This part joins a toy's crank arm to the plastic shaft of its gear motor. The shaft is 5.4 mm in diameter with two flats 3.7 mm apart, and its end, chamfered 0.3 mm, has a 1.9 mm bore, free for 6.5 mm. Measured from that end, the toy's side wall lies 6.5 mm back and the arm's inner face 7.1 mm out. The arm is 2.5 mm thick, with two 2.5 mm holes 6.6 mm apart, midway about the shaft, in a line square to the flats; its screws are 2.3 × 8 mm. Stall torque is 0.04 N m. The arm may be knocked sideways with 5 N at 64 mm from the shaft, or pulled off along it with 70 N. Each arm must keep its angle on the shaft to within a degree either way. A child fits it by hand. Yearly need: 40,000.

Small flats, a deep socket and 40,000 pieces call for injection moulding, in ABS.

The socket is 5.8 mm deep and stops 0.7 mm short of the wall. It has no draft, so it grips both flats evenly, with 0.02 mm of press. Each flat is held to ±0.04 mm; at the loose end 0.06 mm of play lets the arm turn about 0.9 degrees either way, and at the tight end 0.10 mm of press may be stiff for a child. The wall is 1.5 mm at the flange.

The press isn't trusted with the 70 N pull. An ST2.2 × 13 countersunk screw passes through the middle and goes 6 mm into the shaft, its head just under the arm.

Beyond a 1.5 mm flange stand two prongs joined by a web, with pilots 5.9 mm deep for the arm's screws. Wings widen the arm's seat to 8.8 mm. Between each pilot and the countersink the wall is only about 0.4 mm, and 0.25 at the pilot's chamfered mouth, the price of screws 6.6 mm apart.

The mould parts under the flange. Outer faces have 1 degree of draft, the round bores 0.6.

The part in build123d (millimetres):

```python
"""Fork hub. Three branches: a socket for the shaft below the flange, two prongs for the arm's screws above it. The shaft screw passes through the web between the prongs."""

import math
from build123d import *

SHAFT_SCREW_D = 2.2
SHAFT_SCREW_HEAD = (3.8, 1.1)
SHAFT_SCREW_CLEAR = 2.4
SINK_D = 3.9
PLY = 2.5  # basswood model-making plywood
ARM_SPAN = 56  # over both arms
ARM_SCREW_PITCH = 6.6
SHAFT_D = 5.4
SHAFT_FLATS = 3.7
SHAFT_L = 36.8
HUB_GRIP = 0.02  # a light press over the whole of both flats of the TT shaft, 5.4 with flats 3.7 apart; the shaft screw holds the hub on
HUB_SOCKET = 5.8
HUB_WALL = 1.5
HUB_FLANGE = 1.5
HUB_FLANGE_SIZE = (13.2, 10.4)
HUB_ROOT_R = 0.4
PRONG_D = 5.2
PRONG_WING = (9, 1.3)  # widens the arm's seat
PRONG_PILOT = 1.85
PILOT_DEPTH = 5.9
PILOT_LEAD_IN = 0.15
LEAD_IN = 0.3
DRAFT = 1
BORE_DRAFT = 0.6
HUB_H = ARM_SPAN / 2 - PLY - SHAFT_L / 2  # from the shaft's end to the arm
SHAFT_SCREW_Z = HUB_H - 0.1  # its head lies just under the arm
SINK_Z = SHAFT_SCREW_Z - SHAFT_SCREW_HEAD[1] + (SHAFT_SCREW_CLEAR - SHAFT_SCREW_D) / 2  # the foot of the hub's countersink
UNDER_Z = (Align.CENTER, Align.CENTER, Align.MAX)


def flatted(d, flats):
    """A round with two flats that face along x."""
    with BuildSketch() as section:
        Circle(d / 2)
        Rectangle(flats, d + 1, mode=Mode.INTERSECT)
    return section.sketch


bore_slope = math.tan(math.radians(BORE_DRAFT))
with BuildPart() as hub:
    with BuildSketch():
        RectangleRounded(*HUB_FLANGE_SIZE, 2)
    extrude(amount=HUB_FLANGE)
    draft(hub.faces().filter_by(Plane.XY, reverse=True), Plane.XY, DRAFT)
    extrude(flatted(SHAFT_D + 2 * HUB_WALL, SHAFT_FLATS + 2 * HUB_WALL), amount=-HUB_SOCKET)
    draft(hub.faces().filter_by(lambda face: -HUB_SOCKET + 1 < face.center().Z < -1), Plane.XY, -DRAFT)
    fillet(hub.faces().filter_by(Plane.XY).sort_by(Axis.Z)[1].inner_wires()[0].edges(), HUB_ROOT_R)
    extrude(flatted(SHAFT_D, SHAFT_FLATS - HUB_GRIP), amount=-HUB_SOCKET, mode=Mode.SUBTRACT)  # for the TT motor's double-flat shaft; it grips, so it has no draft
    fillet(hub.faces().filter_by(Plane.XY).sort_by_distance((0, 0, 0))[0].edges(), LEAD_IN)  # the shaft bottoms here
    chamfer(hub.faces().sort_by(Axis.Z)[0].inner_wires()[0].edges(), LEAD_IN)
    with BuildSketch(Plane.XY.offset(HUB_FLANGE)) as prongs:
        SlotCenterToCenter(ARM_SCREW_PITCH, PRONG_D)
        with GridLocations(ARM_SCREW_PITCH, 0, 2, 1):
            SlotOverall(*PRONG_WING, rotation=90)
        fillet(prongs.vertices().filter_by(lambda v: PRONG_WING[1] < abs(v.Y) < PRONG_D / 2 + 0.01), 2 * HUB_ROOT_R)
    extrude(amount=HUB_H - HUB_FLANGE)
    draft(hub.faces().filter_by(lambda face: HUB_FLANGE + 1 < face.center().Z < HUB_H - 1), Plane.XY.offset(HUB_FLANGE), DRAFT)
    fillet(hub.faces().filter_by(Plane.XY).sort_by(Axis.Z)[-2].inner_wires()[0].edges(), HUB_ROOT_R)
    with Locations((0, 0, HUB_H)), GridLocations(ARM_SCREW_PITCH, 0, 2, 1):
        Cone(PRONG_PILOT / 2 - PILOT_DEPTH * bore_slope, PRONG_PILOT / 2, PILOT_DEPTH, align=UNDER_Z, mode=Mode.SUBTRACT)
    chamfer(hub.edges().group_by(Axis.Z)[-1].filter_by(lambda edge: edge.is_closed), PILOT_LEAD_IN)
    bore_r, sink_r = SHAFT_SCREW_CLEAR / 2, SINK_D / 2
    with BuildSketch(Plane.XZ):  # the shaft screw's bore and its countersink, for ISO 7050
        Polygon((0, 0), (bore_r + SINK_Z * bore_slope, 0), (bore_r, SINK_Z), (sink_r, SINK_Z + sink_r - bore_r), (sink_r + 0.02, HUB_H), (0, HUB_H), align=None)
    revolve(axis=Axis.Z, mode=Mode.SUBTRACT)

result = hub.part
```
